For milling, each of the two spindles is held at a fixed angle by a hydraulic caliper. Design the disc that it grips.

Along the spindle, measured from the rear face of the encoder ring, the disc has 35 mm before the chuck cylinder's adapter begins. The seat there is 77.02 mm in diameter, with a key 10 mm wide and 28 mm long that stands 2.5 mm out. The caliper's slot is 10.6 mm wide, centred 15 mm from the encoder ring, and reaches out to 122 mm from the axis; the caliper's body begins 88 mm from the axis.

A 4 kN cut 40 mm off centre needs 160 N m, but the caliper can hold 400, so design for that. Otherwise the disc runs free at up to 5,000 rpm. It sits behind the headstock, out of the coolant. Yearly need: 80.

The caliper's full 400 N m has to pass from a thin rim into the key, so the disc has a long hub. At 35 mm the hub fills the space between encoder ring and adapter and covers the whole key. The key's straight flank is 18 mm long, which gives 400 / 0.0385 / (2.5 × 18) = 231 MPa, below the 300 or so at which C45 yields. The bore is 77 mm, a light press on the seat, so the disc can't rattle on its key.

The rim is 240 mm in diameter and 10 mm thick. That leaves 2 mm to the end of the caliper's slot and 0.3 mm on each side when the brake is off. The hub is 110 mm in diameter, well inside the caliper's body.

At 5,000 rpm the rim runs at 63 m/s, and 7,850 × 63² is only 31 MPa. The disc is turned from hollow bar, and the keyway is broached. That unbalances it: even with the key in, this side is 2.7 g light at 40 mm from the axis, or 108 g mm, where a 4.1 kg disc at 5,000 rpm should have no more than 20 (grade G2.5). With the keyway alone the disc would miss this by 88 g mm, so it has a 5 mm hole through the 10 mm rim, opposite the keyway and 70 mm from the axis, between hub and caliper. That takes out 1.54 g, which is 108 g mm, and so makes up for the keyway. At the hole's edge the 31 MPa at most triples, to 93, still far below 300. The faces stay bare for the pads.

CAD program (OpenSCAD, mm):

```openscad
// Brake disc, about the spindle's axis. z = 0 is at the spindle's nose and z points forward,
// so the rear face of the encoder ring is at z = -605 and the adapter begins at z = -640.

$fn = 360;

PLAY = 0.04;
LEAD_IN = 1;
HUB_KEY = [10, 6, 28, 3.5];
BRAKE_SEAT = 77;
BRAKE_Z = [-640, -605];
HUB_DIAMETER = 110;
DISC_DIAMETER = 240;
DISC_Z = [-625, -615];
BALANCE_HOLE = [5, 70];  // diameter, and distance from the axis
eps = 0.01;

// Half section as (radius, z), with each square outside edge chamfered.
module brake_disc_section() {
    bore = BRAKE_SEAT / 2;
    hub = HUB_DIAMETER / 2;
    rim = DISC_DIAMETER / 2;
    c = LEAD_IN;

    polygon([
        [bore + c, BRAKE_Z[0]],
        [hub - c, BRAKE_Z[0]],
        [hub, BRAKE_Z[0] + c],
        [hub, DISC_Z[0]],
        [rim - c, DISC_Z[0]],
        [rim, DISC_Z[0] + c],
        [rim, DISC_Z[1] - c],
        [rim - c, DISC_Z[1]],
        [hub, DISC_Z[1]],
        [hub, BRAKE_Z[1] - c],
        [hub - c, BRAKE_Z[1]],
        [bore + c, BRAKE_Z[1]],
        [bore, BRAKE_Z[1] - c],
        [bore, BRAKE_Z[0] + c]
    ]);
}

module hub_keyway(key, bore, span, play = PLAY) {
    width = key[0] + play;
    translate([0, -width / 2, span[0] - eps])
        cube([bore / 2 + key[1] - key[3] + 0.3, width, span[1] - span[0] + 2 * eps]);
}

difference() {
    rotate_extrude() brake_disc_section();
    hub_keyway(HUB_KEY, BRAKE_SEAT, BRAKE_Z);
    // Opposite the keyway, to balance it.
    translate([-BALANCE_HOLE[1], 0, DISC_Z[0] - eps])
        cylinder(d = BALANCE_HOLE[0], h = DISC_Z[1] - DISC_Z[0] + 2 * eps);
}
```
